- Need: 2,000 a year, to hold a rotor motor on the end of a spraying drone's arm.
- Datum: the arm tube's axis directly under the rotor's axis; x outward along the arm, y across, z up.
- Arm: carbon tube, 58 mm outside, 53 mm inside. A 5.1 mm hole crosses it vertically at x = −28, to set the rotor upright.
- Motor: flat underside at z = 52, with M6 threads at x = ±35, y = ±41.5.
- A plastic cover slips on from below, against sides 64.8 mm apart at z = 0 that lean out 1° upward. Its two M4 screws enter at x = −12, z = 22. Inside, it narrows to 38 mm at z = −45 and ends at z = −47.8.
- Loads: 690 N lift, 42 N m about the rotor's axis, and an estimated 67 N m reversing tilt.
- Wet, dusty, chemicals.

Everything the mount touches runs along the tube, so one constant section can do the work. Extruded 6063-T6 suits that: 2,000 pieces of 92 mm use 184 m of profile a year, and only sawing, slitting, drilling, tapping and, last, anodising remain. Bare aluminium corrodes against wet carbon, so the anodised skin has to keep the two apart.

The section has a 58.2 mm bore with a 2 mm slit below it. Two M5 screws through lugs close it on the carbon, which spreads the grip and needs no large hole in the tube. A 5 mm hole at x = −28 takes a spring pin into the tube's own hole, so the rotor's angle doesn't rely on friction.

The top flange is 98 mm wide and 6 mm thick. It reaches past the body so that the M6 screws can enter from below. A closed hollow between flange and bore saves weight. The sides lean 1° to meet the cover, and its M4 threads sit below the hollow, where the flank is solid. The lugs end at z = −45, inside the cover.

CAD program (build123d, mm):

```python
"""Motor mount."""

import math
from build123d import *

TUBE_D = 58
MOUNT_L, MOUNT_W, MOUNT_FLANGE, MOUNT_T, MOUNT_TOP, MOUNT_LUG = 92, 64.8, 98, 6, 52, 10
MOUNT_BOLTS = [(x, y) for x in (-35, 35) for y in (-41.5, 41.5)]
MOUNT_CLAMP, COVER_SCREW = [(-26, -38), (26, -38)], (-12, 22)
MOUNT_BORE = TUBE_D + 0.2
MOUNT_PIN_X = -28
MOUNT_PIN_D = 5
CLEAR = {3: 3.4, 4: 4.5, 5: 5.5, 6: 6.6, 8: 9, 10: 10.5, 16: 16.5}
PITCH = {3: 0.5, 4: 0.7, 5: 0.8, 6: 1, 8: 1.25, 10: 1.5, 16: 2, 24: 3}


def outline(*corners):
    """A face through corners (x, y) or (x, y, radius)."""
    if sum(a[0] * b[1] - a[1] * b[0] for a, b in zip(corners, corners[1:] + corners[:1])) < 0:
        corners = corners[::-1]
    spots, ends = [Vector(c[0], c[1]) for c in corners], []
    for k, spot in enumerate(spots):
        back, on = (spots[k - 1] - spot).normalized(), (spots[(k + 1) % len(spots)] - spot).normalized()
        r, half = (corners[k][2] if len(corners[k]) > 2 else 0), math.radians(back.get_angle(on)) / 2
        ends.append([spot + back * (r / math.tan(half)), spot + (back + on).normalized() * (r / math.sin(half) - r), spot + on * (r / math.tan(half))] if r else [spot])
    edges = []
    for before, here in zip(ends[-1:] + ends, ends):
        if (here[0] - before[-1]).length > 1e-6:
            edges.append(Edge.make_line(before[-1], here[0]))
        if len(here) == 3:
            edges.append(Edge.make_three_point_arc(*here))
    return Face(Wire(edges))


def both_sides(*corners):
    """The corners, and their mirror images across x = 0."""
    return (*corners, *((-c[0], *c[1:]) for c in corners[::-1] if c[0]))


def rect(x0, x1, y0, y1, r=0):
    return outline((x0, y0, r), (x1, y0, r), (x1, y1, r), (x0, y1, r))


def disc(d, x=0, y=0):
    return Face(Wire.make_circle(d / 2, Plane((x, y, 0))))


def prism(face, start, end, plane=Plane.XY, draft=0):
    """The face drawn from start to end along the plane's normal; with draft it narrows toward the end."""
    face = face.face()
    if (face.normal_at().Z > 0) != (end > start):
        face = -face
    face = plane.offset(start) * face
    way = plane.z_dir * (end - start)
    return Solid.extrude_taper(face, way, draft) if draft else Solid.extrude(face, way)


def pad(face, start, end, plane=Plane.XY, draft=0):
    add(prism(face, start, end, plane, draft))


def pocket(face, start, end, plane=Plane.XY, draft=0):
    add(prism(face, start, end, plane, draft), mode=Mode.SUBTRACT)


def turned(*corners, plane=Plane.XY):
    """The half section (radius, height) revolved about the plane's normal."""
    return plane * Solid.revolve(Plane.XZ * outline(*corners), 360, Axis.Z)


def drill(d, spots, start, end, plane=Plane.XY):
    add([prism(disc(d, *spot), start, end, plane) for spot in spots], mode=Mode.SUBTRACT)


def tap(d, spots, face, depth, plane=Plane.XY):
    """Blind threads from the face, depth signed along the normal, with the run-out and point of the tap drill."""
    way, core = math.copysign(1, depth), (d - PITCH[d]) / 2
    floor = face + depth + way * 2.5 * PITCH[d]
    hole = turned((0, face), (d / 2, face), (d / 2, face + depth), (core, face + depth), (core, floor), (0, floor + way * 0.6 * core))
    add([plane * (Pos(*spot) * hole) for spot in spots], mode=Mode.SUBTRACT)


ALONG_Y = Plane(Vector(0, 0, 0), x_dir=(1, 0, 0), z_dir=(0, -1, 0))  # sketch in x, z; heights are -y
ALONG_X = Plane.YZ  # sketch in y, z; heights are x
MOUNT_LEAN = 1  # the mount's sides follow the cover's draft
SLIT = 2


def mount_side(z):
    return MOUNT_W / 2 + z * math.tan(math.radians(MOUNT_LEAN))


def mount_section():
    under = MOUNT_TOP - MOUNT_T
    with BuildSketch() as section:
        add(outline(*both_sides((MOUNT_FLANGE / 2, MOUNT_TOP, 1), (MOUNT_FLANGE / 2, under, 1), (mount_side(under), under), (mount_side(-12), -12, 20), (17, -28, 20), (MOUNT_LUG, -31, 2), (MOUNT_LUG, -45, 2))))
        add(disc(MOUNT_BORE), mode=Mode.SUBTRACT)
        add(outline(*both_sides((28.5, under, 2), (28.5, 26.5, 1), (21, 26.5, 2), (9, 32.5, 12))), mode=Mode.SUBTRACT)
    return section.face()


def cover_screw_plane(way):
    """On the mount's side, looking out."""
    x, z = COVER_SCREW
    return Plane((x, way * mount_side(z), z), x_dir=(1, 0, 0), z_dir=(0, way * math.cos(math.radians(MOUNT_LEAN)), -math.sin(math.radians(MOUNT_LEAN))))


with BuildPart() as mount:
    pad(mount_section(), -MOUNT_L / 2, MOUNT_L / 2, ALONG_X)
    pocket(rect(-SLIT / 2, SLIT / 2, -50, 0), -MOUNT_L / 2, MOUNT_L / 2, ALONG_X)
    drill(CLEAR[6], MOUNT_BOLTS, MOUNT_TOP - MOUNT_T, MOUNT_TOP)
    drill(MOUNT_PIN_D, [(MOUNT_PIN_X, 0)], 0, MOUNT_TOP)
    drill(CLEAR[5], MOUNT_CLAMP, 0, MOUNT_LUG, ALONG_Y)
    drill(5, MOUNT_CLAMP, -MOUNT_LUG, 0, ALONG_Y)
    for way in (-1, 1):
        tap(4, [(0, 0)], 0, -7.5, cover_screw_plane(way))

result = mount.part
```
